A small motor lies in a cradle at the back of a gear case, and something must keep it from sliding out backward. That is this part's job. Measure from the motor's front face, along its axis.

The motor's rear boss is 10 mm across and ends at 26.5 mm. A 3.8 mm pip and the turning 2 mm shaft stand out beyond it, to 28 mm. The cradle's two flat sides are 17.4 mm apart. Each carries a hook 4 mm wide and 0.8 high, with its upright face at 4.2 mm and its ramp ending at 7.2 mm. The case steps outward at 0 mm.

On one flat side two solder tags leave 11.2 mm free between them. There, two 1.2 mm wires must be gripped against the motor's flat, which is 7.5 mm from the axis. When the car reverses into a wall, the motor pushes with 6 N. It must go on and off by hand. We need 12,000 a year.

The push is only 6 N, so a thin springy U is enough: 0.5 mm PET, blanked flat on a steel-rule die and folded hot. At this volume the simple die pays, and the part needs no mould.

The strap is 10.6 mm wide and passes between the solder tags with 0.3 mm on each side. In place, its legs lie 8.7 mm from the axis, which leaves exactly the wire's 1.2 mm beside the motor's flat. Folded square, they would only touch the wires, with no squeeze to grip them. So the legs are folded 3° past square and spring onto the wires; the program draws the strap free, before it goes on. The wires cross about 10 mm from the fold, where they hold their leg out by 10 x tan 3° = 0.5 mm. With PET's stiffness of 2800 MPa, it presses on them with 2800 x 10.6 x 0.5³ x 0.5 / (4 x 10³) = 0.5 N while the bridge stays flat, and with about a quarter of that if the bridge bends freely. Either holds two wires that weigh less than a gram. The cradle stops the leg at 8.7 mm, so it can follow a thin wire by less than 0.1 mm: the wires must not be thinner than their 1.2 mm. A window in each leg drops over the hook, and 3.2 mm of material remains beside and ahead of it. The four strips beside the windows carry 6 / (4 x 3.2 x 0.5) = 0.9 MPa. The bridge works harder, because it bends over the edge of the boss, 4 mm inside each leg, and its hole leaves only 10.6 - 4.2 = 6.4 mm of width to bear that bending: 3 x 4 / (6.4 x 0.5² / 6) = 45 MPa, about four fifths of what PET bears before it yields.

To pass the hook, a leg springs out 0.8 mm over about 20 mm, and 1.05 mm more because it is folded 3° past square. That strains it by 1.5 x 0.5 x 1.85 / 20² = 0.35%, so it can come off and go on again. A 4.2 mm hole in the bridge clears the pip and the shaft. The folds have a 1.5 mm inner radius.

The part in FreeCAD (millimetres):

```python
"""Motor strap, drawn free. x runs backward along the motor's axis, and the motor's front face is at x = CASE_BACK, not at 0."""

import math

import FreeCAD as App
import Part
from FreeCAD import Vector

CASE_BACK = 27
CRADLE_HALF = 8.7
HOOK_X = 31.2
HOOK_L = 3
HOOK_W = 4
STRAP_W, STRAP_T, STRAP_BEND, STRAP_WEB, STRAP_HOLE = 10.6, 0.5, 1.5, 3.2, 4.2
STRAP_LEAN = 0.0524  # the slope of legs folded 3 degrees past square, so that they spring onto the wires
MOTOR_CAN = 20
MOTOR_CAP = 5
MOTOR_BOSS = 1.5
RUN = 0.2


def outline(points, y=0):
    """A polygon in x and z at the given y; a third number rounds that corner."""
    corners = [Vector(p[0], y, p[1]) for p in points]
    bends = []
    for i, corner in enumerate(corners):
        if len(points[i]) < 3:
            bends.append([corner])
            continue
        radius = points[i][2]
        back = (corners[i - 1] - corner).normalize()
        ahead = (corners[(i + 1) % len(corners)] - corner).normalize()
        middle = (back + ahead).normalize()
        angle = back.getAngle(ahead) / 2
        reach = radius / math.tan(angle)
        bends.append([corner + back * reach, corner + middle * (radius / math.sin(angle) - radius), corner + ahead * reach])
    edges = []
    for i, bend in enumerate(bends):
        edges.append(Part.LineSegment(bends[i - 1][-1], bend[0]).toShape())
        if len(bend) == 3:
            edges.append(Part.Arc(*bend).toShape())
    return Part.Face(Part.Wire(edges))


STRAP_END = CASE_BACK + MOTOR_CAN + MOTOR_CAP + MOTOR_BOSS
STRAP_WINDOW = (HOOK_X, HOOK_X + HOOK_L + 0.6, HOOK_W + RUN)

tip, out = HOOK_X - STRAP_WEB, CRADLE_HALF + STRAP_T
half = [(STRAP_END + STRAP_T, out, STRAP_BEND + STRAP_T), (tip, out), (tip, CRADLE_HALF), (STRAP_END, CRADLE_HALF, STRAP_BEND)]
half = [(x, z - (STRAP_END - x) * STRAP_LEAN, *rest) for x, z, *rest in half]  # each leg leans in toward its tip
profile = outline([*half, *[(x, -z, *rest) for x, z, *rest in half[::-1]]], -STRAP_W / 2)
strap = profile.extrude(Vector(0, STRAP_W, 0))
window = Part.makeBox(
    STRAP_WINDOW[1] - STRAP_WINDOW[0], STRAP_WINDOW[2], 2 * out,
    Vector(STRAP_WINDOW[0], -STRAP_WINDOW[2] / 2, -out),
)
hole = Part.makeCylinder(STRAP_HOLE / 2, 4 * STRAP_T, Vector(STRAP_END - 2 * STRAP_T, 0, 0), Vector(1, 0, 0))
strap = strap.cut(window).cut(hole)

result = strap
Part.show(result)
```
